Each side of a robot's chest is a wall that carries a shoulder; four walls are needed a year. In the chest's own x (forward) and z (up), measured from the waist axes, a servo with a 46 mm output, screwed by M4 on a 44 mm square, sits inside at (−25, 223), and a bearing housing 72 wide and 80 high lies outside on the same axis, with M4 screws at ±18, ±34 from it. The output ends flush with the wall's outer face; on it lies a clamp disc, 54 mm across and 3 mm thick, that turns with the arm. Three level plates end against the wall: a floor with M5 screws at x = −18 and 8 and 4 mm dowels at x = −29 and 19, all at z = 68.5, and two decks with M4 screws at x = −72 and 14, z = 141 and 267. Two motion-capture markers on M4 studs point forward from x = 25 at z = 165 and 282, and the arm loads the wall with 25.3 N m about its axis and 25.3 N m of tilt.

One wall should fit left and right, so every hole in its face goes straight through and the marker threads sit in the middle of the edge. The same wall then fits either side without being turned round. I cut it from 6 mm 6061-T6 plate in one clamping and tap the edge in a jig.

The servo's output passes a 48 mm hole. Servo and housing are screwed from opposite faces round the same hole, so the shoulder's tilt goes from the housing into the plate. As drawn, the clamp disc has a flat underside, overlaps the hole's edge by 3 mm all round with no gap, and rubs on the wall as the arm turns. A recess in the wall's outer face would make the walls left and right, so I ask the disc's designer to cut its underside back by 0.5 mm outside 46 mm diameter before either is made. The disc then still lies on the whole output, clears the wall by 0.5 mm and is 2.5 mm thick at its rim.

The outline follows the plates that it joins: short at the floor, where the wall ends at x = −35, and full depth from the lower deck upwards. A narrow ear at the front rises to z = 289 for the upper marker.

Three windows save weight. They all lie outside the housing's footprint, so the plate behind the bearing stays whole. The dowel holes are 4.02 mm, a slip fit over pins that are pressed into the floor.

The part in CadQuery (millimetres):

```python
"""Chest side. In the chest's own x and z; y is the thickness."""

import cadquery as cq

SHOULDER_X = -25
SHOULDER_Z = 223
PLATE = 6
PRESS = 0.02
DOWEL = (4, 14)
DOWEL_FREE = DOWEL[0] + PRESS
CLEAR = {3: 3.4, 4: 4.5, 5: 5.5}
CORNER = 5                      # inside corners of pockets
SERVO_HORN, SERVO_SQUARE = 46, 44
HORN_PLAY = 2                   # on the diameter of a plate's bore round the output
HOUSING_SCREWS = (68, 36)
CHEST_FLOOR_Z, CHEST_SHELF_Z, CHEST_TOP_Z = 61, 138, 264
CHEST_BACK, CHEST_FRONT, CHEST_FLOOR_BACK = -84, 25, -35
FLOOR_END, FLOOR_SCREWS, FLOOR_DOWELS, DECK_SCREWS = 15, (-18, 8), (-29, 19), (-72, 14)
CHEST_MARKERS = (165, 282)


def grid(a, b, about=(0, 0)):
    return [(about[0] + i * a / 2, about[1] + j * b / 2) for i in (-1, 1) for j in (-1, 1)]


SIDE_SCREWS = [(x, z + PLATE / 2) for x in DECK_SCREWS for z in (CHEST_SHELF_Z, CHEST_TOP_Z)]
SIDE_FLOOR_SCREWS, SIDE_DOWELS = ([(x, CHEST_FLOOR_Z + FLOOR_END / 2) for x in xs] for xs in (FLOOR_SCREWS, FLOOR_DOWELS))
SHOULDER = (SHOULDER_X, SHOULDER_Z)
SERVO_SCREWS = grid(SERVO_SQUARE, SERVO_SQUARE, SHOULDER) + grid(HOUSING_SCREWS[1], HOUSING_SCREWS[0], SHOULDER)

out = cq.Workplane("XZ", origin=(0, -PLATE / 2, 0))
back = cq.Workplane("XZ", origin=(0, PLATE / 2, 0))
front = cq.Workplane("YZ", origin=(CHEST_FRONT, 0, 0))
roof, ear = CHEST_TOP_Z + PLATE + 2, CHEST_MARKERS[1] + 7

# corners (x, z, radius)
corners = [
    (CHEST_FLOOR_BACK, CHEST_FLOOR_Z - 2, 5),
    (CHEST_FRONT, CHEST_FLOOR_Z - 2, 3),
    (CHEST_FRONT, ear, 3),
    (CHEST_FRONT - 14, ear, 4),
    (CHEST_FRONT - 32, roof, 8),
    (CHEST_BACK, roof, 3),
    (CHEST_BACK, CHEST_SHELF_Z - 8, 10),
]
side = back.polyline([(x, z) for x, z, _ in corners]).close().extrude(PLATE)
for x, z, radius in corners:
    side = side.edges("|Y").edges(cq.selectors.NearestToPointSelector((x, 0, z))).fillet(radius)

side = (
    side.copyWorkplane(out)
    .pushPoints([SHOULDER]).hole(SERVO_HORN + HORN_PLAY)
    .copyWorkplane(out)
    .pushPoints(SIDE_SCREWS + SERVO_SCREWS).hole(CLEAR[4])
    .copyWorkplane(out)
    .pushPoints(SIDE_FLOOR_SCREWS).hole(CLEAR[5])
    .copyWorkplane(out)
    .pushPoints(SIDE_DOWELS).hole(DOWEL_FREE)
)

lower = back.polyline([(-33, 78), (16, 78), (16, 132), (-71, 132)]).close().extrude(PLATE)
side = side.cut(lower.edges("|Y").fillet(CORNER))
for x0, x1, z0, z1 in ((-75, 13, 151, 181), (-77, -62, 191, 258)):
    pocket = back.center((x0 + x1) / 2, (z0 + z1) / 2).rect(x1 - x0, z1 - z0).extrude(PLATE)
    side = side.cut(pocket.edges("|Y").fillet(CORNER))

side = side.copyWorkplane(front).pushPoints([(0, z) for z in CHEST_MARKERS]).hole(4, 6.5)

result = side
```
